Two equal gears carry the drive of a toy car from its motor train to a swivelling turret. One sits on an idler shaft and the other on the turret's shaft, where it also carries the front of the car.

- Ratio 4 to 1 from a 10-tooth pinion: module 0.5, 20°, profile shifted out by 0.3 of the module, 12.5 mm between centres.
- The two gears mesh with each other at 19.7 mm.
- Both shafts are 2 mm steel and turn with their gears.
- On the turret's shaft the gear lies between a fixed roof above and the turret's 11 mm collar below, 4.3 mm apart. About 2 N of weight passes through it while it turns against the roof.
- Torque: up to 13 N mm at stall.
- Greased; 200,000 a year.

Forty teeth give the ratio. The pinion is shifted outward and the distance is the standard 12.5 mm, so this gear is shifted inward by the same 0.3 of the module. Two such gears then mesh at 20 - 0.3 = 19.7 mm, as asked. The teeth are thinned by 0.14 mm for backlash.

The weight runs through a hub only 4.6 mm across and 4.2 mm long, which stands proud of both faces. Friction acts at a radius of about 2 mm rather than out at the rim, and 0.1 mm of end play remains in the 4.3 mm.

The teeth are 3 mm wide. At 13 N mm they carry only 1.3 N. A dish 1.4 mm deep leaves a web of 1.6 mm, so the moulding cools evenly.

Acetal suits both the teeth and the rubbing hub. The 1.96 mm bore is pressed on the shaft.

The part in FreeCAD (millimetres):

```python
"""Spur gear."""

import math
import FreeCAD as App
import Part
from FreeCAD import Vector

DRAFT = 0.7  # degrees, on ribs, bosses and inner walls
GEAR_BORE = 1.96
MODULE, SHIFT, BACKLASH = 0.5, 0.3, 0.14
SPUR = 40
GEAR_W = 3
HUB = 4.6


def polar(radius, degrees):
    return Vector(radius * math.cos(math.radians(degrees)), radius * math.sin(math.radians(degrees)), 0)


PRESSURE = math.radians(20)
SPUR_HUB = (-0.75, 3.45)
SPUR_DISH = (15.4, 1.4)


def post(d, root, tip):
    """A round boss, d across at its root."""
    high = abs(tip - root)
    way = Vector(0, 0, 1 if tip > root else -1)
    return Part.makeCone(d / 2, d / 2 - high * math.tan(math.radians(DRAFT)), high, Vector(0, 0, root), way)


def bore(d, mouth, end, lead=0.3):
    """A hole with a lead-in at its mouth."""
    way, deep = 1 if end > mouth else -1, abs(end - mouth)
    axis = Vector(0, 0, way)
    lead_in = Part.makeCone(d / 2 + lead + 0.1, d / 2, lead + 0.1, Vector(0, 0, mouth - way * 0.1), axis)
    plain = Part.makeCylinder(d / 2, deep - lead, Vector(0, 0, mouth + way * lead), axis)
    return lead_in.fuse(plain)


def half_tooth(count, shift, radius, thin=0.0):
    """Half the angle that an involute tooth takes up at a radius, in radians."""
    pitch, involute = MODULE * count / 2, lambda a: math.tan(a) - a
    at = math.acos(min(pitch * math.cos(PRESSURE) / radius, 1))
    return (MODULE * (math.pi / 2 + 2 * shift * math.tan(PRESSURE)) - thin) / (2 * pitch) + involute(PRESSURE) - involute(at)


def teeth(count):
    """A wheel's outline, with a tooth on +x. Wheels are shifted in, and have the backlash."""
    shift, thin, addendum = -SHIFT, BACKLASH, 1
    pitch = MODULE * count / 2
    root, tip = pitch - MODULE * (1.25 - shift), pitch + MODULE * (addendum + shift)
    start, edges = pitch * math.cos(PRESSURE), []

    def at(r, way, k):
        return polar(r, 360 * k / count + way * math.degrees(half_tooth(count, shift, r, thin)))

    for k in range(count):
        middle = (start + tip) / 2
        edges += [
            Part.LineSegment(at(root, -1, k), at(start, -1, k)).toShape(),
            Part.Arc(at(start, -1, k), at(middle, -1, k), at(tip, -1, k)).toShape(),
            Part.LineSegment(at(tip, -1, k), at(tip, 1, k)).toShape(),
            Part.Arc(at(tip, 1, k), at(middle, 1, k), at(start, 1, k)).toShape(),
            Part.LineSegment(at(start, 1, k), at(root, 1, k)).toShape(),
            Part.LineSegment(at(root, 1, k), at(root, -1, (k + 1) % count)).toShape(),
        ]
    return Part.Face(Part.Wire(edges))


def pressed_bore(low, high):
    return bore(GEAR_BORE, low, (low + high) / 2), bore(GEAR_BORE, high, (low + high) / 2)


gear = teeth(SPUR).extrude(Vector(0, 0, GEAR_W))
# web
gear = gear.cut(Part.makeCylinder(SPUR_DISH[0] / 2, SPUR_DISH[1], Vector(0, 0, GEAR_W - SPUR_DISH[1])))
gear = gear.multiFuse([post(HUB, 0.5, SPUR_HUB[0]), post(HUB, 0.5, SPUR_HUB[1])]).removeSplitter()
for hole in pressed_bore(*SPUR_HUB):
    gear = gear.cut(hole)

result = gear
Part.show(result)
```
